- Edge trim on the outer face of a cloth-faced spine panel, one down each side.
- Datum: panel's centre line at the foot of the housing above; y down, mm.
- Panel's edge: x 48 at y 0, hollow arc of R93 to x 39 at y 40, straight to y 50, hollow arc of R132 to x 85 at y 150.
- The housing ends at y 0; a crosspiece starts at y 151.5.
- A 25 mm drive belt runs down the centre line and must stay clear.
- So must the ring at the belt's lower end. It is 56 mm wide and slides on the panel's cloth between the two trims, at most up to the housing.
- Sewn on; rubbed by sleeves and crates, and by the ring if it swings aside; no other load.
- 1,000 a year.

Straight tape won't do here. Round a 132 mm radius, the two edges of a 7 mm tape differ in length by 7 / 132, about 5%, and it would pucker. So I cut the trim to the curve from 1 mm cloth. A laser does it without a die and sears the edge against fraying.

It is 7 mm wide, room for a seam with cloth on either side. At the narrowest place its inner edge is 32 mm from the centre line, 19.5 clear of the belt, but only 4 clear of the ring, which reaches 28 to either side. A ring that swings further aside than that rubs on the trim's inner edge.

It runs from y 8 to y 146.5. That leaves 8 mm to the housing and 5 to the crosspiece, so neither sits on a step. The flat piece has no right or left: turned over, it fits the other side.

The model, in build123d:

```python
"""Spine binding. The origin is the brief's datum, but y runs up, so the trim lies at negative y. The pod is the housing above."""

import math
from build123d import *

SIDES = (1, -1)  # right, left
CLEAR = {3: 3.4, 4: 4.5}
FACING_T = 1
SPINE_NECK = 39
SPINE_FOOT = 85
SPINE_BOTTOM = -228
SPINE_COLLAR, SPINE_FLARE = [(SPINE_NECK, -40), (48, 0)], [(SPINE_NECK, -50), (SPINE_FOOT, -150)]  # the neck widens in an arc toward the pod, and toward the crosspiece
SPINE_BINDING = 7
CROSS_Y = -180  # from the pod's foot
CROSS = [(0, 168, 57, 8), (14, 166, 55, 8)], [(10, 150, 52, 8), (34, 128, 46, 7), (46, 106, 42, 7)]  # plinth and hump: z, length, height, corner
CROSS_SCREWS = [(a * 73, b * 17) for a in SIDES for b in SIDES]


def allowance(angle, radius, thick):
    return math.radians(abs(angle)) * (radius + thick / 2)


def folded(flat, thick, *chains):
    """The pattern as it hangs, with its middle layer on z = 0 at the origin."""
    parts = []

    def keep(shape, line, x, way):
        with BuildSketch() as cut:
            add(shape)
            with Locations(line * Pos(x, 0)):
                Rectangle(3000, 3000, align=(Align.MIN if way > 0 else Align.MAX, Align.CENTER), mode=Mode.INTERSECT)
        return cut.sketch

    def layer(shape, place):
        return [place * Solid.extrude(Pos(0, 0, -thick / 2) * f, (0, 0, thick)) for f in shape.faces()]

    middle = flat
    for chain in chains:
        rest, place = None, Location()
        for x, y, heading, angle, radius in chain:
            line, long = Location((x, y, 0), (0, 0, heading)), allowance(angle, radius, thick)
            if rest is None:
                rest, middle = keep(middle, line, 0, 1), keep(middle, line, 0, -1)
            else:
                parts += layer(keep(rest, line, 0, -1), place)
            centre = math.copysign(radius + thick / 2, angle)
            swing = lambda f: place * line * Pos(0, 0, centre) * Rot(0, -angle * f, 0) * Pos(0, 0, -centre)
            steps, zone = max(6, round(abs(angle) / 12)), line.inverse() * rest
            spans = [(zone & Edge.make_line((s, -1500, 0), (s, 1500, 0))).edges()[0].bounding_box() for s in (long * min(max(k / steps, 1e-7), 1) for k in range(steps + 1))]
            ends = [(b.min.Y, b.max.Y) for b in spans]
            cuts = [Wire.make_polygon([(0, a, -thick / 2), (0, b, -thick / 2), (0, b, thick / 2), (0, a, thick / 2)]) for a, b in ends]
            if all(math.dist(e, ends[0]) < 1e-4 for e in ends):
                parts.append(place * line * Solid.revolve(Face(cuts[0]), abs(angle), Axis((0, 0, centre), (0, -math.copysign(1, angle), 0))))
            else:
                parts.append(Solid.make_loft([swing(k / steps) * cut for k, cut in enumerate(cuts)]))
            rest, place = keep(rest, line, long, 1), swing(1) * Pos(-long, 0, 0) * line.inverse()
        parts += layer(rest, place)
    with BuildPart() as piece:
        add(layer(middle, Location())[0].fuse(*parts, tol=1e-3) if parts else layer(middle, Location()))
    return piece.part


def spine_outline(bottom):
    """From the pod's foot down."""
    with BuildSketch() as flat:
        with BuildLine():
            Line((0, 0), SPINE_COLLAR[-1])
            TangentArc(*SPINE_COLLAR, tangent=(0, 1))
            Line(SPINE_COLLAR[0], SPINE_FLARE[0])
            TangentArc(*SPINE_FLARE, tangent=(0, -1))
            Polyline(SPINE_FLARE[-1], (SPINE_FOOT, bottom), (0, bottom))
            mirror(about=Plane.YZ)
        make_face()
        fillet([v for v in flat.vertices() if abs(v.X) > SPINE_FOOT - 1], 6)
        with Locations(*[(x, CROSS_Y + y) for x, y in CROSS_SCREWS]):
            Circle(CLEAR[3] / 2, mode=Mode.SUBTRACT)
    return flat.sketch


def spine_binding_pattern():
    edge, top, bottom = Sketch([Face(spine_outline(SPINE_BOTTOM).face().outer_wire())]), -SPINE_BINDING - 1, CROSS_Y + CROSS[0][0][2] / 2 + 5
    with BuildSketch() as flat:
        add(edge)
        offset(amount=-SPINE_BINDING, mode=Mode.SUBTRACT)
        with Locations((0, top)):
            Rectangle(SPINE_FOOT, top - bottom, align=(Align.MIN, Align.MAX), mode=Mode.INTERSECT)
    return flat.sketch, FACING_T


result = folded(*spine_binding_pattern())
```
